The turntable gearbox of a toy robot needs its lower half. Coordinates: origin on the turning axis at the top face, z down, x to the rear.

The upper half meets you at z 32, 64 mm across. It has 4.2 mm noses, 1.5 high, at (−6.6, 26.5) and (−8.9, −25.8), and flat pads at (55, ±24.6), all with 1.6 mm pilot holes.

You hold a bush, 18.8 mm outside, tapering 1 degree, z 36–40.5. It carries the arm: 9 N down, and 210 N sideways when the arm is pushed. You also hold two 3 mm pins ending at z 41.2, at (4.3, −19.0) and (15.2, −12.25); their gears end at z 34. The motor lies along x at y 0, z 32, x 27.8–58.3, 24.2 mm can, flats 18.3 apart, facing up and down along z.

Wires leave the bush's lower end toward the rear. Room: down to z 55.5, and y ±28.3 from x 38 to 66, where you stand in a notch in the deck and close its front. Make 20,000 yearly.

A half shell split at z 32 lets the gears be stacked in the upper half before this one closes it, so I mould it in ABS with 1.6 mm walls. A round bowl covers the gears, and a half barrel covers the motor. A plate across the barrel closes the deck's notch. It is 1.6 mm thick at the split, x 44.9–46.5, and tapers to 1.2 at its lower edge. At 3.5 mm, over twice the walls, it would cool nearly five times as slowly and could sink. The upper half's plate meets it at the split and is 3.5 mm thick, x 43–46.5. I ask that half's designer to thin it to x 44.9–46.5 too, or a 1.9 mm step shows at the front.

The bush is the critical seat, with 210 N sideways on it. It sits in a ring that opens toward the rear for the wires, and 1 mm webs brace that ring to the bowl and the pin bosses. The seat tapers like the bush, so it draws from the mould. It is 0.04 mm wider than the bush, which drops in and rests on a ledge at z 40.5. Below it the floor steps down to z 52.4 inside, 54 outside, which leaves the wires room to turn.

The pin bosses stop at z 34.3, just clear of the gears, and leave the pins 0.3 mm of end play. Pairs of ribs keep the motor in place. Two screws sit in wells over the noses. The two on the rear ears resist the tilting, so they bear on 3.4 mm of plastic.

CAD program (CadQuery, mm):

```python
"""Turret bottom."""

from math import asin, atan2, cos, degrees, inf, radians, sin, sqrt, tan
import cadquery as cq

WALL = 1.6
DRAFT = 1
RIB_DRAFT = 0.55
CORNER_R, ROOT_R = WALL / 2, WALL / 4  # inside corners: between walls, and at the roots of ribs and bosses
SMALL = dict(hole=2.5, well=5.0)
SEAT = 1.8  # plastic under a screw's head
THICK_SEAT = 3.4  # under the heads that the arm's tilting moment pulls on
DRUM_R, DRUM_L, DRUM_SPLIT = 32, 53, 32
WORM_M = 0.5
WORM_R = 3.25
WORM_TEETH = 36
WORM_CENTRES = WORM_R + WORM_M * WORM_TEETH / 2
PIN_D, PIN_L, PIN_CIRCLE, PIN_CENTRES, PIN_FOOT = 3, 40, 19.5, 12.8, 1.2
WORM_WHEEL_Z = (22.1, 30.0, 34.0)
TAIL_Z = (36, 40.5)
TAIL_BUSH_D = 18.8
MOTOR_D = 24.2
MOTOR_FLATS = 18.3
MOTOR_L = 30.5
WORM_REACH = 12.6  # from the motor's face to the middle of its worm


def polar(r, angle):
    return r * cos(radians(angle)), r * sin(radians(angle))


def outline(points, plane):
    """A polygon; a third number rounds that corner."""
    path = cq.Workplane(plane).moveTo(*points[0][:2])
    for before, here, after in zip(points, points[1:], [*points[2:], points[0]]):
        if len(here) < 3:
            path = path.lineTo(*here)
            continue
        p, r = cq.Vector(*here[:2]), here[2]
        a = (cq.Vector(*before[:2]) - p).normalized()
        b = (cq.Vector(*after[:2]) - p).normalized()
        half = a.getAngle(b) / 2
        start = p + a * (r / tan(half))
        middle = p + (a + b).normalized() * (r / sin(half) - r)
        end = p + b * (r / tan(half))
        path = path.lineTo(start.x, start.y).threePointArc((middle.x, middle.y), (end.x, end.y))
    return path.close()


def turned(profile, on=cq.Location((0, 0, 0))):
    """Revolves a profile of (radius, height, corner radius) about the z of that location."""
    solid = outline(profile, "XZ").revolve(360, (0, 0), (0, 1)).val()
    return cq.Workplane(obj=solid.moved(on * cq.Location((0, 0, 0), (0, 0, 1), 37)))


def cone(d, at, z0, z1, draft=RIB_DRAFT):
    """Of that diameter at z0, narrowing on the way to z1 by its draft."""
    height = abs(z1 - z0)
    solid = cq.Solid.makeCone(d / 2, d / 2 - height * tan(radians(draft)), height, cq.Vector(0, 0, 0), cq.Vector(0, 0, (z1 - z0) / height))
    return solid.moved(cq.Location((at[0], at[1], z0), (0, 0, 1), 37))


def strip(a, b, width, tip, root):
    """A straight rib from a to b, of that width at its tip and wider at its root."""
    along = cq.Vector(*b) - cq.Vector(*a)
    wider = 2 * (root - tip) * tan(radians(RIB_DRAFT))
    plane = cq.Plane(((a[0] + b[0]) / 2, (a[1] + b[1]) / 2, root), xDir=along, normal=(0, 0, -1))
    return cq.Workplane(plane).rect(along.Length + wider, width + wider).extrude(root - tip, taper=RIB_DRAFT)


def holes(d, places, z0, z1):
    return cq.Workplane("XY", origin=(0, 0, z0)).pushPoints(places).circle(d / 2).extrude(z1 - z0)


def cove(body, r, x_min=-inf, z=(-inf, inf)):
    """Rounds the inside corners of 30 degrees or more that lie wholly within these spans, where both faces are wide enough for that radius."""
    solid = body.solids().val()

    def chosen(edge):
        box = edge.BoundingBox()
        if box.xmin <= x_min - 0.01 or box.zmin <= z[0] - 0.01 or box.zmax >= z[1] + 0.01:
            return False
        faces = edge.ancestors(solid, "Face").Faces()
        at = edge.positionAt(0.5)
        first, last = faces[0].normalAt(at), faces[-1].normalAt(at)
        if sin(first.getAngle(last)) <= 0.5 or not solid.isInside(at + (first - last) * 0.02):
            return False
        ways = (last - first * first.dot(last)).normalized(), (first - last * first.dot(last)).normalized()
        return all(
            face.distance(cq.Vertex.makeVertex(*(at + way * (2 * r)).toTuple())) < 0.9 * r
            for face, way in zip((faces[0], faces[-1]), ways)
        )

    return body.edges().filter(chosen).fillet(r)


DRUM_SCREWS = [polar(27.3, 104), polar(27.3, 251)]
NOSE_D, NOSE_H = 4.2, 1.5  # the upper half's noses, which set this half in its place

# The slow gear's pin and the worm wheel's pin
second_angle = degrees(asin(-WORM_CENTRES / PIN_CIRCLE))
first_angle = second_angle - 2 * degrees(asin(PIN_CENTRES / 2 / PIN_CIRCLE))
first, second = polar(PIN_CIRCLE, first_angle), polar(PIN_CIRCLE, second_angle)
face = second[0] + WORM_REACH

BARREL_R = 21.5
PLATE_X = (46.5 - WALL, 46.5)  # no thicker than the walls, so that it doesn't sink
PLATE_HALF = 28
PLATE_BOTTOM = 55
BARREL_END = 63
TURRET_EARS = [(55, -24.6), (55, 24.6)]

base, foot = 48.5, DRUM_L + 1
barrel_axis = cq.Location(cq.Plane((0, 0, DRUM_SPLIT), xDir=(0, 1, 0), normal=(1, 0, 0)))

# Drum, barrel, plate and ears
drum = turned([(0, DRUM_SPLIT - 1), (DRUM_R, DRUM_SPLIT - 1), (DRUM_R - 0.3, base, 3.5), (22, base, CORNER_R), (21.8, foot, 1), (0, foot)])
barrel = turned([(0, 0), (BARREL_R, 0), (BARREL_R, BARREL_END - 0.5), (0, BARREL_END + 0.5)], barrel_axis)
edge = PLATE_HALF - 0.5
plate = (
    cq.Workplane("XY", origin=(sum(PLATE_X) / 2, 0, DRUM_SPLIT))
    .rect(WALL, 80)
    .extrude(PLATE_BOTTOM - DRUM_SPLIT, taper=RIB_DRAFT)
    .intersect(outline([(-PLATE_HALF, DRUM_SPLIT), (PLATE_HALF, DRUM_SPLIT), (edge, PLATE_BOTTOM, 5), (-edge, PLATE_BOTTOM, 5)], "YZ").extrude(60))
)
ears = (
    cq.Workplane("XY", origin=(0, 0, DRUM_SPLIT))
    .pushPoints([(x, y * 0.9) for x, y in TURRET_EARS])
    .slot2D(24.6 * 0.2 + 6, 6, 90)
    .extrude(THICK_SEAT, taper=RIB_DRAFT)
)
body = drum.union(barrel).union(plate).union(ears)

# The room inside
room = turned([(0, DRUM_SPLIT - 2), (DRUM_R - WALL, DRUM_SPLIT - 2), (DRUM_R - 0.3 - WALL, base - WALL, 2), (22 - WALL, base - WALL), (21.8 - WALL, foot - WALL), (0, foot - WALL)])
room = room.union(turned([(0, 0), (BARREL_R - WALL, 0), (BARREL_R - WALL, BARREL_END + 1), (0, BARREL_END + 1)], barrel_axis))

# What is left standing in it: pin bosses, the tail bush's seat with a gap for the loom,
# the webs that brace them, screw wells and the motor's keepers
for pin in (first, second):
    room = room.cut(cone(5, pin, WORM_WHEEL_Z[2] + 0.3, foot, -RIB_DRAFT))

seat = TAIL_BUSH_D / 2
gap = (
    cq.Workplane("XY", origin=(0, 0, TAIL_Z[0]))
    .polyline([(0, 0), polar(30, -5), polar(30, 75)])
    .close()
    .extrude(foot - TAIL_Z[0], taper=RIB_DRAFT)
)
bush_seat = (
    cq.Workplane(obj=cone(2 * (seat + 1.4), (0, 0), TAIL_Z[0], foot, -RIB_DRAFT))
    .cut(cone(2 * (seat - 0.6), (0, 0), TAIL_Z[0], foot))
    .cut(gap)
)
room = room.cut(bush_seat)


def on_seat(pin):
    return polar(seat + 0.8, min(degrees(atan2(pin[1], pin[0])), -20))


webs = [
    (first, second),
    (on_seat(first), (1.7 * first[0], 1.7 * first[1])),
    (on_seat(second), second),
    *[(polar(seat + 0.8, a), polar(DRUM_R, a)) for a in (82, 170)],
]
for a, b in webs:
    room = room.cut(strip(a, b, 1, TAIL_Z[0] + 0.5, foot))

for at in DRUM_SCREWS:
    room = room.cut(cone(SMALL["well"] + 2.4, at, DRUM_SPLIT - 1, foot, -RIB_DRAFT))

for x in (face + 3.6, face + 23.6):
    for side in (-1, 1):
        room = room.cut(strip((x, side * 6), (x, side * 24), 1.2, DRUM_SPLIT - 1, DRUM_L + 2))

r, flat = MOTOR_D / 2 + 0.03, MOTOR_FLATS / 2 + 0.03
x = sqrt(r * r - flat * flat)
motor = (
    cq.Workplane("YZ", origin=(face - 0.05, 0, DRUM_SPLIT))
    .moveTo(x, -flat)
    .threePointArc((r, 0), (x, flat))
    .lineTo(-x, flat)
    .threePointArc((-r, 0), (-x, -flat))
    .close()
    .extrude(MOTOR_L + 0.1)
)
room = room.union(motor)

body = body.cut(room).cut(cq.Workplane("XY").box(200, 200, DRUM_SPLIT, centered=(True, True, False)))
body = cove(body, CORNER_R, x_min=DRUM_R - 8)
body = cove(body, ROOT_R, z=(foot - WALL, foot - WALL))

# Tail bush, pins and noses
body = body.cut(cone(TAIL_BUSH_D + 0.04, (0, 0), *TAIL_Z, DRAFT))
for pin in (first, second):
    body = body.cut(cone(PIN_D + 0.02, pin, PIN_FOOT + PIN_L + 0.3, WORM_WHEEL_Z[2], -RIB_DRAFT))
body = body.cut(holes(NOSE_D + 0.1, DRUM_SCREWS, DRUM_SPLIT - 1, DRUM_SPLIT + NOSE_H))

# Screws
well_foot = DRUM_SPLIT + NOSE_H
for at in DRUM_SCREWS:
    body = body.cut(cone(SMALL["well"], at, well_foot + SEAT, DRUM_L + 3, -RIB_DRAFT))
body = body.cut(holes(SMALL["hole"], DRUM_SCREWS, well_foot - 1, well_foot + SEAT + 1))
body = body.cut(holes(SMALL["hole"], TURRET_EARS, DRUM_SPLIT - 1, DRUM_SPLIT + THICK_SEAT + 1))

result = body
```
